- The part is the face of a small walking robot: it closes the body in front and carries the servo that leans it.
- Datum: outer face, middle of the lower edge; y left, z up, depths inward.
- It stands between two plates 98.5 apart, the upper one fitted last, each with pockets 10.2 × 1.4, 1.1 deep, at y ±15, depth 1.4.
- Side walls, outer faces at y ±29.5, end at depth 4.5.
- Servo, ears on the outer face: shaft at z 51.5, case 39.5 high × 20 wide centred on z 61.5, lead leaving at the lower end; M3 screws at z 37.5 and 85.5, y ±5. Stall 0.33 N m.
- Two 5 mm lamps at y ±17.5, z 75, flange fronts at depth 2.
- Two 5 mm infrared domes at y ±18.5, z 86.8, flange fronts at depth 9, looking out freely.
- A retaining plate behind them lies at depth 10, held by 2.2 mm tapping screws at y ±23.8, z 78. Its two 7 mm sleeves reach forward to depth 3 and hold the lamps' flanges against the panel.
- Dry indoor use; 3,000 a year.

Seats at three depths and a servo opening make this a moulding, in ABS with 2 mm walls. The sides wrap back to depth 4.4 round 4 mm corners, which leaves a 0.1 mm seam to the side walls and stiffens the panel.

The window is 40 × 20.5 mm, with a notch at its lower end through which the servo's lead passes. At stall each end pair of screws takes 0.33/0.048 = 7 N. Pads 2 mm thick inside hold their nuts in hexagon pockets.

The domes sit deep, so each looks out through an eye-shaped recess 4 mm deep, with a 5.2 mm sleeve behind it that ends at the flange. The lamps need only 5.2 mm holes. Two posts 8 mm long bring the retaining plate to depth 10; their 1.7 mm pilots suit the tapping screws. Tabs above and below locate the panel, and the upper ones are chamfered because that plate goes on last.

The part in FreeCAD (millimetres):

```python
"""Front panel. Its origin is on the outer face, in the middle of the lower edge."""

import math
import FreeCAD as App
import Part
from FreeCAD import Vector

RIGHT, LEFT = -1, 1
SIDES = (RIGHT, LEFT)
DRAFT = 1
WALL, WALL_H = 2, 98.5
FRONT_X = 35
SIDE_Y = 29.5
CORNER_R, SEAM_X, SEAM = 4, 30.5, 0.1
PLATE_T = 2
BOTTOM_Z = 156.5
WALL_Z = BOTTOM_Z + PLATE_T
TAB_L = 10
TAB_T = 1.2
TAB_H = 1
TAB_LEAD = 0.3
END_TABS = (-15, 15)
EYE_Y, EYE_Z, EYE_DEPTH, EYE_RING = 18.5, 245.3, 4, 6.6
EYE_RING_H, EYE_RIB, EYE_RIB_ANGLES = 0.5, (2.6, 0.9, 0.4), (30, 90, 150, 210, 330)
EYE_OUTLINE = [(-6.5, -3.7), (-3.9, 1.2), (0.8, 4.1), (4.3, 1.8), (5.6, -3.7)]  # outward and up from the lens
EYE_WALL, LENS_SEAT = 1.2, 9
LAMP_Y = 17.5
LAMP_Z = 233.5
LAMP_SEAT = 5.2
LAMP_FLANGE = 1
KEEPER_X = FRONT_X - LENS_SEAT - LAMP_FLANGE
KEEPER_SCREWS = [(s * 23.8, 236.5) for s in SIDES]
SERVO_OFFSET = 10
EAR_PITCH = (48, 10)
WINDOW, LEAD_NOTCH = (40, 20.5), (2.2, 5)  # standard servo cut-out, with a notch that passes the grommet and the lead
M3_HOLE = 3.2
M3_NUT_AF = 5.5
NUT_PAD = (8, 19.4, 2)
ROLL_Z = 210
POST_D = 5
POST_PILOT = 1.7
PILOT_DRAFT = 0.05
EAR_HOLES = [(-SERVO_OFFSET + a * EAR_PITCH[0] / 2, b * EAR_PITCH[1] / 2) for a in (-1, 1) for b in (-1, 1)]
INWARD, OUTWARD = Vector(-1, 0, 0), Vector(1, 0, 0)


def rounded_block(length, width, height, radius, base):
    """A block with rounded upright edges; base is the middle of its lower face."""
    block = Part.makeBox(length, width, height, base - Vector(length / 2, width / 2, 0))
    return block.makeFillet(radius, [e for e in block.Edges if e.BoundBox.ZLength > height / 2])


def tabs():
    """A wall's lower and upper tab; the wall's outside is toward -y. The upper one has a lead-in for the top plate."""
    both = Part.makeBox(TAB_L, TAB_T, WALL_H + 2 * TAB_H, Vector(-TAB_L / 2, -TAB_T / 2, -TAB_H))
    lead = [e for e in both.Edges
            if e.CenterOfMass.z > WALL_H + TAB_H - 0.01 and e.CenterOfMass.y < TAB_T / 2 - 0.01]
    return both.makeChamfer(TAB_LEAD, lead)


def servo_cutout():
    """The servo's opening and screw holes, through the nut pads and the wall"""
    low, height = -NUT_PAD[2], NUT_PAD[2] + WALL
    window = Part.makeBox(WINDOW[0], WINDOW[1], height,
                          Vector(-SERVO_OFFSET - WINDOW[0] / 2, -WINDOW[1] / 2, low))
    notch = rounded_block(2 * LEAD_NOTCH[0], LEAD_NOTCH[1], height, 1,
                          Vector(WINDOW[0] / 2 - SERVO_OFFSET, 0, low))
    holes = [Part.makeCylinder(M3_HOLE / 2, height, Vector(x, y, low)) for x, y in EAR_HOLES]
    return window.multiFuse([notch] + holes)


def nut_pads():
    """Pads whose hexagon pockets keep the servo's nuts from turning"""
    low = -NUT_PAD[2]
    radius = (M3_NUT_AF / 2 + 0.1) / math.cos(math.radians(30))
    pockets = []
    for x, y in EAR_HOLES:
        corners = [Vector(x + radius * math.cos(math.radians(a)), y + radius * math.sin(math.radians(a)), low)
                   for a in range(30, 391, 60)]
        corners[-1] = corners[0]
        pockets.append(Part.Face(Part.makePolygon(corners)).extrude(Vector(0, 0, NUT_PAD[2])))
    pads = [rounded_block(NUT_PAD[0], NUT_PAD[1], NUT_PAD[2], 2.5,
                          Vector(-SERVO_OFFSET + a * EAR_PITCH[0] / 2, 0, low)) for a in (-1, 1)]
    return [pad.cut(pockets) for pad in pads]


def eye_section(side, depth, growth):
    """An eye's outline with rounded corners, grown evenly, at a depth below the panel's outer face."""
    points = [Vector(u, v, 0) for u, v in EYE_OUTLINE]
    inner, outer = Part.Circle(*points[:3]), Part.Circle(*points[2:])
    a, b = inner.Center, outer.Center
    low_r, top_r = 0.7, 2

    # centres of the corner roundings
    v = points[0].y + low_r
    low_a = Vector(a.x - math.sqrt((inner.Radius - low_r) ** 2 - (v - a.y) ** 2), v, 0)
    low_b = Vector(b.x + math.sqrt((outer.Radius - low_r) ** 2 - (v - b.y) ** 2), v, 0)
    axis = b - a
    span = axis.Length
    axis.normalize()
    along = ((inner.Radius - top_r) ** 2 - (outer.Radius - top_r) ** 2 + span ** 2) / (2 * span)
    across = math.sqrt((inner.Radius - top_r) ** 2 - along ** 2)
    top = a + axis * along + axis.cross(Vector(0, 0, 1)) * across

    # directions from the centres to the points where the arcs meet
    down = Vector(0, -1, 0)
    normals = [down, (low_a - a).normalize(), (top - a).normalize(),
               (top - b).normalize(), (low_b - b).normalize(), down]
    arcs = [(low_a, low_r), (a, inner.Radius), (top, top_r), (b, outer.Radius), (low_b, low_r)]

    def place(p):
        return Vector(-depth, side * (EYE_Y + p.x), EYE_Z - WALL_Z + p.y)

    edges = []
    for (centre, radius), start, end in zip(arcs, normals[:-1], normals[1:]):
        middle = (start + end).normalize()
        edges.append(Part.Arc(*[place(centre + n * (radius + growth)) for n in (start, middle, end)]).toShape())
    edges.append(Part.LineSegment(place(low_b + down * (low_r + growth)),
                                  place(low_a + down * (low_r + growth))).toShape())
    return Part.Wire(edges)


def eye_recess(side, wall=0, start=0):
    """An eye's recess or, with a wall, the bulge that it makes inside the panel."""
    sections = [eye_section(side, depth, wall + 0.05 - depth * math.tan(math.radians(1.5 * DRAFT)))
                for depth in (start, EYE_DEPTH + wall)]
    return Part.makeLoft(sections, True, True)


back = FRONT_X - SEAM_X - SEAM
servo = App.Placement(Vector(-WALL, 0, ROLL_Z - WALL_Z), App.Rotation(Vector(0, 1, 0), 90)).toMatrix()

# front wall with its rounded corners; the ends have draft from the seam
base = Vector(-SIDE_Y, 0, -TAB_H)
height = WALL_H + 2 * TAB_H
shell = rounded_block(2 * SIDE_Y, 2 * SIDE_Y, height, CORNER_R, base).cut(
    rounded_block(2 * (SIDE_Y - WALL), 2 * (SIDE_Y - WALL), height, CORNER_R - WALL, base))
inset = back * math.tan(math.radians(DRAFT / 2))
y = -SIDE_Y - WALL
profile = Part.makePolygon([Vector(-back, y, 0), Vector(0, y, inset), Vector(0, y, WALL_H - inset),
                            Vector(-back, y, WALL_H), Vector(-back, y, 0)])
panel = shell.common(Part.Face(profile).extrude(Vector(0, -2 * y, 0)))

turn = App.Rotation(Vector(0, 0, 1), 90)
added = [tabs().transformed(App.Placement(Vector(TAB_T / 2 - WALL, y, 0), turn).toMatrix()) for y in END_TABS]
added += [pad.transformed(servo) for pad in nut_pads()]
panel = panel.multiFuse(added).removeSplitter()
panel = panel.cut(servo_cutout().transformed(servo))

for side in SIDES:
    lens = Vector(0, side * EYE_Y, EYE_Z - WALL_Z)
    panel = panel.fuse(eye_recess(side, EYE_WALL, WALL)).removeSplitter()
    panel = panel.cut(eye_recess(side))
    seat = Part.makeCone(LAMP_SEAT / 2 + 1.1, LAMP_SEAT / 2 + 1, LENS_SEAT - EYE_DEPTH - EYE_WALL,
                         lens + INWARD * (EYE_DEPTH + EYE_WALL), INWARD)
    ring = Part.makeCone(EYE_RING / 2 - 0.1, EYE_RING / 2, EYE_RING_H,
                         lens + INWARD * (EYE_DEPTH - EYE_RING_H), INWARD)
    rib_l, rib_w, rib_h = EYE_RIB
    rib = Part.makeBox(rib_h, rib_l, rib_w, lens + Vector(-EYE_DEPTH, LAMP_SEAT / 2, -rib_w / 2))
    ribs = [rib.rotated(lens, Vector(1, 0, 0), angle) for angle in EYE_RIB_ANGLES]
    panel = panel.multiFuse([seat, ring] + ribs).removeSplitter()
    panel = panel.cut(Part.makeCone(LAMP_SEAT / 2, LAMP_SEAT / 2 + 0.07, LENS_SEAT - EYE_DEPTH + EYE_RING_H,
                                    lens + INWARD * (EYE_DEPTH - EYE_RING_H), INWARD))
    panel = panel.cut(Part.makeCylinder(LAMP_SEAT / 2, WALL, Vector(0, side * LAMP_Y, LAMP_Z - WALL_Z), INWARD))

for y, z in KEEPER_SCREWS:
    foot = Vector(KEEPER_X - FRONT_X, y, z - WALL_Z)
    length = FRONT_X - WALL - KEEPER_X
    panel = panel.fuse(Part.makeCone(POST_D / 2 - 0.15, POST_D / 2, length, foot, OUTWARD))
    panel = panel.cut(Part.makeCone(POST_PILOT / 2 + PILOT_DRAFT, POST_PILOT / 2 - PILOT_DRAFT, length, foot, OUTWARD))

result = panel.removeSplitter()
Part.show(result)
```
